- Carries one wheel of a rubber-track undercarriage from one side only. Each machine has twelve, so 1,800 a year.
- All positions are measured from the wheel's mid-plane.
- Bearing: 25 mm bore, 37 mm wide, centred on the mid-plane, clamped from outboard. Its inner ring stands still.
- Shaft seal: runs on 36 mm, from 46 to 53 mm inboard.
- Support: a 15.9 mm steel web whose outer face is 89.4 mm inboard, with a 20.5 mm hole. At the two idlers this is a slot, with a 3 mm washer behind it, and a 6.4 mm yoke with a jaw 46.8 mm wide grips the axle against the web's outer face.
- The hub cap leaves room up to 70 mm outboard.
- Worst load: 16 kN across the idler's axle at the mid-plane.
- Mud, water and stones. The wheel must come off with hand tools.

Everything on this part is round about one axis except its grip, so it is turned from 42CrMo4 bar, quenched and tempered, and one design serves all wheels.

The idler sets the strength. Where the 36 mm shank meets its cone, the lever is 69 mm: 16 kN × 69 mm / 4,580 mm³ = 241 MPa. The 36 mm also suits the seal, but a soft, turned surface does not: in mud the lip soon wears a groove in it, and the tool's spiral can pump past the lip. So the land from 44 to 55 mm inboard is induction-hardened to 55 HRC and plunge-ground, which leaves no spiral. The axle is zinc-plated against rust, but this land is masked: the lip would wear the soft zinc off, and the bath could embrittle the hard skin.

A 56 mm collar seats on the web, with an M20 stem 46 mm long behind it. Keeping the collar from tipping over the slot's edges takes at least 55 kN of clamp, 224 MPa in the thread. A torque wrench scatters the clamp by a fifth, so the nut must be set for 70 kN and may reach 84 kN: 343 MPa, or about 410 MPa with the twist of tightening. C45 bar of this size yields at 305 MPa normalised and at 370 MPa quenched and tempered, so neither can be clamped safely. The bar is therefore 42CrMo4, quenched and tempered, which yields at 650 MPa, 1.6 times the worst stress. Flats 46 mm apart fit the yoke's jaw and hold the axle while the nut is turned.

Outboard, a 33 mm shoulder backs the bearing's inner ring. The seat is 24.98 mm, a slip fit for the ring that stands still. A second M20 thread clamps it and ends 48.5 mm out, inside the cap.

The model, in CadQuery:

```python
"""Stub axle."""

import cadquery as cq

T5 = 4.76
T16 = 15.88
SLIP = 0.02
SIDES = (-1, 1)
WALL_Y = 400  # inner face of the side plates
SIDE_Y = WALL_Y + T5
TRACK_Y = 510
WEB_Y = SIDE_Y + T16  # outer face of the track frame's web
WHEEL_SEAL = (36, 47, 7)  # DIN 3760
WHEEL_BEARING = (25, 52, 37)  # double-row ball bearing, sealed
AXLE_D, AXLE_COLLAR, AXLE_FLATS, AXLE_STEM, AXLE_THREAD = WHEEL_SEAL[0], 56, 46, 46, 30


def revolved(profile):
    """A round piece from its half section, (diameter, z)."""
    return (
        cq.Workplane("XZ")
        .polyline([(d / 2, z) for d, z in profile])
        .close()
        .revolve(360, (0, 0), (0, 1))
    )


BEARING_HALF = WHEEL_BEARING[2] / 2
AXLE_ROOT, AXLE_RELIEF, AXLE_GROOVE = WEB_Y - TRACK_Y, 16.5, (BEARING_HALF + 1.5, BEARING_HALF + 5.5)  # the washer is centred on the land before the groove


def flats(across, z0, z1):
    """What a mill takes off for a spanner."""
    return (
        cq.Workplane("XY", origin=(0, 0, z0))
        .pushPoints([(0, side * 0.75 * across) for side in SIDES])
        .rect(2 * across, across / 2)
        .extrude(z1 - z0)
    )


# 42CrMo4, quenched and tempered. The seal's land, from z = -55 to -44, is induction-hardened to 55 HRC, plunge-ground and kept free of zinc
seat, b, tip, stem = WHEEL_BEARING[0] - SLIP, BEARING_HALF, BEARING_HALF + AXLE_THREAD, AXLE_ROOT - AXLE_STEM
near, far = AXLE_GROOVE
inner = [(0, stem), (17, stem), (20, stem + 1.5), (20, AXLE_ROOT), (AXLE_COLLAR, AXLE_ROOT), (AXLE_COLLAR, AXLE_ROOT + 10), (AXLE_D, AXLE_ROOT + 20), (AXLE_D, -b - 6), (33, -b - 3), (33, -b)]
axle = revolved(inner + [(seat, -b), (seat, b - 2), (seat - 2, b - 1), (20, b - 1), (20, near), (AXLE_RELIEF, near), (AXLE_RELIEF, far), (20, far), (20, tip - 1.5), (17, tip), (0, tip)])

result = axle.cut(flats(AXLE_FLATS, AXLE_ROOT, AXLE_ROOT + 20))
```
